Each of the two spring balancers on a heavy robot pulls on a pin that sticks out of a cast iron cheek, and this part sits on the cheek's inner side and draws the pin's collar hard against the outer side. The pin is 0.08 mm larger than its 60 mm bore, is shrunk into it over a length of 61 mm, and ends 1 mm below a spot face 86 mm across; its end has an M12 thread, 31 mm deep, and a class 12.9 screw in it pulls with about 65 kN. We need 600 a year, for a dusty hall.

It has to bridge a 60 mm hole and spread one screw's pull onto the iron round it. A plain disc does that, turned from C45 and blackened against rust.

At 80 mm across, less its chamfer, it rests on a ring 9.5 mm wide and stays 3 mm inside the edge of the spot face. The pressure on the iron averages 65 kN over 2,070 mm², or 31 MPa. The pin ends 1 mm short, so the disc never bottoms on it. But the shrink fit grips too: some 80 MPa over π × 60 × 61 mm², at a friction of 0.12, holds about 110 kN, more than the screw pulls. So the screw must draw the collar home while the pin is still cold and loose, and be tightened again once the pin has warmed. The pin grows longer as it warms and slackens the screw, and the second pull stays in the fit and does not reach the collar. So the collar ends up home but not pressed by the full 65 kN, and it is the fit that holds the pin. If the screw were first tightened on a warm pin, it could not draw the collar home at all.

Thickness comes from bending across the 13.5 mm screw hole. The disc bows and bears on the edge of the 60 mm hole, so half the pull acts on a lever of about 14 mm: 32.5 kN × 14 / (66.5 × 12² / 6) = 285 MPa at 12 mm, below C45's yield of some 305 in bar of this size. That is the mean across the disc; at the edge of the screw hole the stress is more than twice as high, and the steel yields a little there. The disc still holds, as the whole section carries 305 × 66.5 × 12² / 4 = 730 N m before it gives way, against 455 N m from the screw. An M12 × 40 screw then reaches 27 mm into the pin.

The model, in build123d:

```python
"""Anchor cap."""

import math
from typing import NamedTuple
from build123d import *

LEAD = 0.5  # lead-in chamfer


def half_section(points):
    """A closed outline (radius, height), ready to be revolved about Z."""
    return Face(Wire.make_polygon([(r, 0, z) for r, z in points]))


def contour(steps, way=1, lead=LEAD):
    """Points (radius, height) of a stepped outside (way 1) or bore (way -1), its standing corners chamfered, but for screw holes.
    steps: the first height, then (diameter, height that it runs to), with a second diameter on a cone."""
    z, points, runs = steps[0], [], steps[1:]
    for k, (d, top, *cone) in enumerate(runs):
        stands = lambda j: lead and d > 19.5 * (way < 0) and not cone and (not 0 <= j < len(runs) or way * (d - runs[j][0]) > 4 * lead)
        r = d / 2
        points += [(r - way * lead, z), (r, z + lead)] if stands(k - 1) else [(r, z)]
        points += [(r, top - lead), (r - way * lead, top)] if stands(k + 1) else [(cone[0] / 2 if cone else r, top)]
        z = top
    return [p for k, p in enumerate(points) if k == 0 or math.dist(p, points[k - 1]) > 1e-6]


def spun(steps, way=1, lead=LEAD):
    """The half sections between the axis and a stepped contour."""
    runs = [[]]
    for r, z in contour(steps, way, lead):
        runs[-1].append((r, z)) if r else runs.append([])
    return [half_section([(0, run[0][1]), *run, (0, run[-1][1])]) for run in runs if run]


class Round(NamedTuple):
    """A turned piece: its outside, its bore, and what is cut into it afterwards."""
    outside: tuple
    inside: tuple = ()
    cuts: tuple = ()


ANCHOR_CAP = Round((0, (80, 12)), (0, (13.5, 12)))  # draws the pin's collar onto the cheek
piece = ANCHOR_CAP

with BuildPart() as part:
    revolve(spun(piece.outside), Axis.Z)
    if piece.inside:
        revolve(spun(piece.inside, -1), Axis.Z, mode=Mode.SUBTRACT)
    for feature in piece.cuts:
        feature.cut()

result = part.part
```
